- Holds the attendant's controls at the top of a stair climber's column and covers their wiring.
- Column: two box-tube posts, 20 mm wide and 40 mm deep, with outer faces 136 mm apart and inner faces 96 mm apart. A sheet closes the front, save for a slot 46 mm wide where the headrest's sliding bar comes out; the slot ends 92 mm above the console's lower end. Level with that lower end, the bar stands 3.4 mm inside the sheet. The back is open. The posts' outer sides may be tapped.
- Place: on the posts' back, with its upper end facing the attendant, about 16 mm below the axis of the handlebar.
- Controls: two drive buttons for the thumbs, charge gauge, gas-spring release, key switch and emergency stop. All have 22 mm barrels, 44 mm deep, with 29 mm lock rings. The stop's head is 36 mm across.
- Cables leave through the posts' inner sides, 27 mm above the console's lower end.
- Indoor use, with knocks in transport.
- 300 a year.

At 300 a year a moulded housing wouldn't repay its tool, so this is a tray of 1.5 mm DC01, laser-cut, bent and powder-coated.

It is 116 mm long, which leaves about 70 mm behind the 44 mm barrels for plugs and cable bends. It stands 76 mm behind the posts, enough for two rows of controls. Four sit in the upper row at 32 mm spacing, so the 29 mm lock rings clear each other by 3 mm. The drive buttons take the outer places, nearest the hands. The stop sits in the middle of the lower row, with the key beside it.

The side walls lap the posts' outer faces and take two M3 screws each. The end walls are notched round the posts and reach in between them. The upper one ends 1 mm short of the front sheet and closes the column there. The lower one reaches in only 16 mm, which keeps it well clear of the headrest's bar but leaves 24 mm open to the sheet, so the wiring is covered from behind and above, not from below. That misses the brief: the lower wall must reach in 30 mm. It then still clears the bar by 6.6 mm, and the 10 mm left to the sheet is too narrow for a finger. The tray's corners stay open, so it needs no welding.

The part in FreeCAD (millimetres):

```python
"""Console.

x runs across from the column's middle, y up the column from the console's lower end,
and z forward from the console's back. The posts' backs lie at z = 76.
"""

import math

import FreeCAD as App
import Part
from FreeCAD import Vector

CLEAR = {3: 3.4, 4: 4.5, 5: 5.5, 6: 6.6, 8: 9, 10: 10.5, 12: 12.5}
COLUMN_W = 136
POST = (20, 40)
POST_X = (COLUMN_W - POST[0]) / 2
CONSOLE_L = 116
CONSOLE_H = 76
CONSOLE_T, CONSOLE_SCREWS = 1.5, (48, CONSOLE_L - 16)
CONTROLS = {"up": (-48, 58), "gauge": (-16, 58), "release": (16, 58), "down": (48, 58), "key": (-44, 22), "stop": (0, 22)}
CONTROL_D = 22  # IEC 60947-5-1


def folded(start, end, first, last, thickness, radius):
    """The section of a sheet bent up at start and end to the heights first and last, with that inner radius."""
    outer = radius + thickness
    a, b = start + outer, end - outer  # the bends' centres, at height outer

    def line(x1, y1, x2, y2):
        return Part.LineSegment(Vector(x1, y1, 0), Vector(x2, y2, 0)).toShape()

    def bend(x, side, r):
        """A quarter circle from the wall on that side down to the floor."""
        d = r * math.sqrt(0.5)
        return Part.Arc(
            Vector(x + side * r, outer, 0),
            Vector(x + side * d, outer - d, 0),
            Vector(x, outer - r, 0),
        ).toShape()

    edges = [
        line(start, first, start, outer),
        bend(a, -1, outer),
        line(a, 0, b, 0),
        bend(b, 1, outer),
        line(end, outer, end, last),
        line(end, last, end - thickness, last),
        line(end - thickness, last, end - thickness, outer),
        bend(b, 1, radius),
        line(b, thickness, a, thickness),
        bend(a, -1, radius),
        line(start + thickness, outer, start + thickness, first),
        line(start + thickness, first, start, first),
    ]
    return Part.Face(Part.Wire(edges))


def make_console():
    half, corner, screw = COLUMN_W / 2 + CONSOLE_T, 2 * CONSOLE_T, CONSOLE_H + POST[1] / 2
    low, high, gap = CONSOLE_H + 16, CONSOLE_H + POST[1] - 1, POST_X - POST[0] / 2 - 0.5

    sides = folded(-half, half, screw + 9, screw + 9, CONSOLE_T, CONSOLE_T)
    sides.Placement = App.Placement(Vector(0, corner + 1, 0), App.Rotation(Vector(1, 0, 0), 90))
    sides = sides.extrude(Vector(0, CONSOLE_L - 2 * corner - 2, 0))

    ends = folded(0, CONSOLE_L, low, high, CONSOLE_T, CONSOLE_T)
    ends.Placement = App.Placement(Vector(-(half - corner - 1), 0, 0), App.Rotation(Vector(1, 1, 1), 120))
    ends = ends.extrude(Vector(2 * (half - corner - 1), 0, 0))

    console = sides.fuse(ends).removeSplitter()

    cuts = []
    for side in (-1, 1):
        for y in (0, CONSOLE_L):
            corner_point = Vector(side * (gap + 15) - 15, y - (corner + 1) / 2, CONSOLE_H - 0.5)
            cuts.append(Part.makeBox(30, corner + 1, high, corner_point))
        for u in CONSOLE_SCREWS:
            cuts.append(Part.makeCylinder(CLEAR[3] / 2, CONSOLE_T, Vector(side * half, u, screw), Vector(-side, 0, 0)))
    for x, z in CONTROLS.values():
        cuts.append(Part.makeCylinder((CONTROL_D + 0.5) / 2, CONSOLE_T, Vector(x, CONSOLE_L, z), Vector(0, -1, 0)))
    return console.cut(cuts).removeSplitter()


result = make_console()
Part.show(result)
```
